- Holds a third bearing on a small motor's shaft, beside a belt that pulls too hard for the motor's own two.
- Datum: the motor's axis and the end faces of three posts, z toward the motor. The posts have M4 threads on a 56 circle.
- Bearing: 12 × 21 × 5, from z −3 to 2. The motor's bearings locate the shaft, which grows as it warms.
- A pulley flange turns above z 3.5.
- A brake, 15 high, hangs below. Its M4 × 25 screws pass through this part and need 6 mm of thread in the posts.
- Load: 77 N across the axis. Every 0.01 mm out of line shifts 14 N, so the part is set from the running shaft and must be able to move 0.4 mm.
- 600 a year.

Three bearings on one shaft must stand in line, and no machined fit through posts and plate would be close enough. So the support has no pilot. Its three holes are 4.8 mm for M4 screws, which gives the 0.4 mm of float, and the screws clamp it before the belt is tightened, while the shaft turns slowly and 20 N draw the support away from the belt. That pull takes up the play in bearing and seat, which would otherwise keep the bearing from taking its 77 N.

The screws set the thickness: 25 − 15 − 6 leaves 4 mm. That is too thin for a 5 mm bearing, so a boss 30 mm across rises to 6.5 mm. It ends at z 2.5, 1 mm under the turning flange, and holds the bearing over its full width.

The seat is bored 21.01 mm, an H7 fit, straight through without a shoulder. The outer ring can slide as the shaft warms, so no thrust builds up against the motor's bearings.

The outline is a triangle round the three screws. It is milled from 6061, with seat and clamping face square to each other.

The model, in build123d:

```python
"""Pinion support. It holds the outboard bearing of a small motor's pinion, close under the belt. The motor's own bearings locate the shaft, so the seat has no shoulder.
Here z = 0 is the underside, which lies on the brake; the posts' end faces, the brief's datum, are at z = 4."""

import math
from build123d import *

def tan(angle):
    return math.tan(math.radians(angle))


def polar(r, angle, about=(0, 0)):
    return (about[0] + r * math.cos(math.radians(angle)), about[1] + r * math.sin(math.radians(angle)))


def circle_of(diameter, count, first=0, about=(0, 0)):
    return [polar(diameter / 2, first + 360 * k / count, about) for k in range(count)]


LEAD_IN = 0.5
BRAKE_SCREWS = circle_of(56, 3)
OUTBOARD_D = 21
OUTBOARD_SEAT = OUTBOARD_D + 0.01
SUPPORT_T, SUPPORT_EAR, SUPPORT_BOSS, SUPPORT_H, SUPPORT_HOLE = 4, 5, 30, 6.5, 4.8  # the support lies between posts and brake, and floats 0.4 on their screws until it is set


def chamfered(profile):
    """The corners of a profile; a third number chamfers that corner."""
    out = []
    for k, (r, z, *size) in enumerate(profile):
        here = Vector(r, z)
        cuts = [here + (Vector(*profile[j % len(profile)][:2]) - here).normalized() * size[0] for j in (k - 1, k + 1)] if size else [here]
        out += [(p.X, p.Y) for p in cuts]
    return out


def outline(corners):
    """A polygon; a third number rounds that corner."""
    with BuildSketch() as sketch:
        with BuildLine():
            Polyline([c[:2] for c in corners], close=True)
        make_face()
        for x, y, *radius in corners:
            if radius:
                fillet(sketch.vertices().sort_by_distance((x, y, 0))[0], radius[0])
    face = sketch.face()
    return face if face.normal_at().Z > 0 else -face


def spun(profile):
    """A solid of revolution about z, from its (r, z) corners."""
    return Solid.revolve(Plane.XZ * outline(chamfered(profile)), 360, Axis.Z)


def tube(bore, outside, low, high):
    return spun([(bore / 2, low), (outside / 2, low), (outside / 2, high), (bore / 2, high)])


def wrapped(*circles):
    """The outline that a band takes round circles (x, y, r), counter-clockwise."""
    pairs = list(zip(circles, circles[1:] + circles[:1]))
    normals = [math.degrees(math.atan2(b[1] - a[1], b[0] - a[0]) - math.acos((a[2] - b[2]) / math.dist(a[:2], b[:2]))) for a, b in pairs]
    with BuildSketch() as sketch:
        with BuildLine():
            for (a, b), before, normal in zip(pairs, normals[-1:] + normals, normals):
                CenterArc(a[:2], a[2], before, (normal - before) % 360)
                Line(polar(a[2], normal, a), polar(b[2], normal, b))
        make_face()
    return sketch.face()


def level(z):
    return Plane.XY.offset(z)


def sink(tool, points, plane):
    with Locations(*[plane.location * Pos(*p) for p in points]):
        add(tool, mode=Mode.SUBTRACT)


def drill(points, diameter, depth, plane, point_angle=None):
    point = diameter / 2 / tan(point_angle / 2) if point_angle else 0
    sink(spun([(0, 0), (diameter / 2, 0), (diameter / 2, -depth), (0, -depth - point)]), points, plane)


def bore(points, diameter, depth, plane):
    """A seat with its lead-in."""
    r = diameter / 2
    sink(spun([(0, 0), (r + LEAD_IN, 0), (r, -LEAD_IN), (r, -depth), (0, -depth)]), points, plane)


def support_outline():
    return wrapped(*[(x, y, SUPPORT_EAR) for x, y in BRAKE_SCREWS])


with BuildPart() as support:
    extrude(support_outline(), SUPPORT_T)
    add(tube(0, SUPPORT_BOSS, 0, SUPPORT_H))
    bore([(0, 0)], OUTBOARD_SEAT, SUPPORT_H, level(SUPPORT_H))
    drill(BRAKE_SCREWS, SUPPORT_HOLE, SUPPORT_T, level(SUPPORT_T))

result = support.part
```
